Four arms of a quadcopter meet at its centre, sandwiched between two flat plates. We need a piece between their roots that lines them up while the clamp bolts are still loose.

Measure everything from the aircraft's centre. The arms are 10 mm thick and point 44 degrees to either side of the crosswise axis, left and right. Each root ends square at 27 mm, 12 mm wide with 3 mm corner radii, and flares to 28 mm wide at 41 mm with 10 mm radii. Four M3 screws pass through on a 30.5 mm square, parallel to the crosswise axis. Both plates have a 32 mm hole in the middle, which must stay open. There is free room within an 80 mm square.

Once the bolts are tight, the plates carry the flight loads. Use is outdoors and dry. We build 1,000 a year.

The key only has to locate, so its accuracy is in its outline. I rout it from 10 mm carbon laminate (listed as phenolic laminate), the same thickness as the arms: if it were thicker, the plates would close on the key and leave the arms loose.

The outline is a 62 mm square with each corner cut away to the shape of an arm root, 0.15 mm larger all round. The arms drop in by hand. Pushed home, an arm's square end lands first, 0.15 mm further in, and sets both its angle and its distance from the centre; the flared sides then still have 0.08 mm of play each, and only keep it near the middle. At its nominal place an arm can swing about 2 degrees either way in the key, so hold each one home while its bolts are tightened. The recesses follow the 44 degree lines, so they aren't quite on the square's diagonals.

A 32 mm bore matches the plates. The four 3.3 mm screw holes lie between bore and recesses, with 3.9 mm of material on the inner side and 3.6 mm on the outer. The narrow tips at the outside are rounded to 1 mm.

The part in CadQuery (millimetres):

```python
"""Root key."""

import cadquery as cq

ARM_T = 10
ARM_W = 28
ARM_SPLAY = 44
ARM_ANGLES = (-ARM_SPLAY, ARM_SPLAY - 180, 180 - ARM_SPLAY, ARM_SPLAY)
ARM_ROOT = [(27, 6), (41, ARM_W / 2)]  # tongue that sits in the root key
ARM_ROOT_R = 3
KEY_W, KEY_BORE, KEY_PLAY = 62, 32, 0.15  # the bore goes on through both plates
STACK = 30.5  # 30.5 mm M3 stack pattern
M3_HOLE = 3.3


# The arm runs out past the edge of the key
half = ARM_ROOT + [(KEY_W, ARM_W / 2)]
root = (
    cq.Workplane("XY")
    .polyline([(x, -y) for x, y in half] + half[::-1])
    .close()
    .offset2D(KEY_PLAY, "intersection")
    .extrude(ARM_T)
    .edges("|Z and <X")
    .fillet(ARM_ROOT_R + KEY_PLAY)
)

key = cq.Workplane("XY").box(KEY_W, KEY_W, ARM_T, centered=(True, True, False))
for angle in ARM_ANGLES:
    key = key.cut(root.rotate((0, 0, 0), (0, 0, 1), angle))

# Round the mouths of the four sockets
key = (
    key.edges("|Z")
    .filter(lambda e: max(abs(e.Center().x), abs(e.Center().y)) > KEY_W / 2 - 0.01)
    .fillet(1)
)

key = key.faces(">Z").workplane(origin=(0, 0, 0)).hole(KEY_BORE)
key = (
    key.faces(">Z")
    .workplane(origin=(0, 0, 0))
    .rarray(STACK, STACK, 2, 2)
    .hole(M3_HOLE)
)

result = key
```
